Design the piece that holds a brittle alumina blade down on a wafer robot's wrist.

- Datum: the wrist's axis, x along the blade.
- The blade's root is 60 mm wide and 3 mm thick, and starts at x 65. The wrist below it is as wide and ends at x 115.
- The wrist has M4 threads at x 74 and 104, y ±20; the blade has 4.5 mm holes there.
- An O-ring between blade and wrist, at x 89, must stay squeezed.
- Worst load: a 2.5 kg teaching jig, 24.5 N down at x 345.
- The hand passes a low opening: no more than 12 mm above the blade, screw heads included.
- Clean room, wiped with alcohol; blades are changed in service.
- 60 a year.

Screw heads directly on alumina would press on four small rings and could start cracks. A plate under them spreads the force over the root.

The plate is 48 × 60 mm, so it covers the blade's full width and nearly all of the wrist's seat, from x 65 to 113. At 4 mm thick, with button heads of 2.2 mm, it stays well under the 12 mm allowed.

The jig tips the blade about the wrist's front edge with 24.5 × 230 = 5,600 N·mm. If the rear screws alone held that, 41 mm behind the edge, each would carry about 70 N, which is little for an M4.

Stainless 304 needs no coating that could flake. The plate is laser cut with its four 4.5 mm holes and 4 mm corners, tumbled to take off the burrs, and passivated.

The model, in CadQuery:

```python
"""Blade clamp. The origin is the middle of its underside, which lies on the blade at x 89 from the wrist's axis."""

import cadquery as cq

CLEAR = {3: 3.4, 4: 4.5, 5: 5.5, 6: 6.6, 8: 9}

BLADE_CLAMP = (48, 60, 4)

result = (
    cq.Workplane("XY")
    .box(*BLADE_CLAMP, centered=(True, True, False))
    .edges("|Z")
    .fillet(4)
    .faces(">Z")
    .workplane(origin=(0, 0, BLADE_CLAMP[2]))
    .rarray(30, 40, 2, 2)
    .hole(CLEAR[4])
)
```
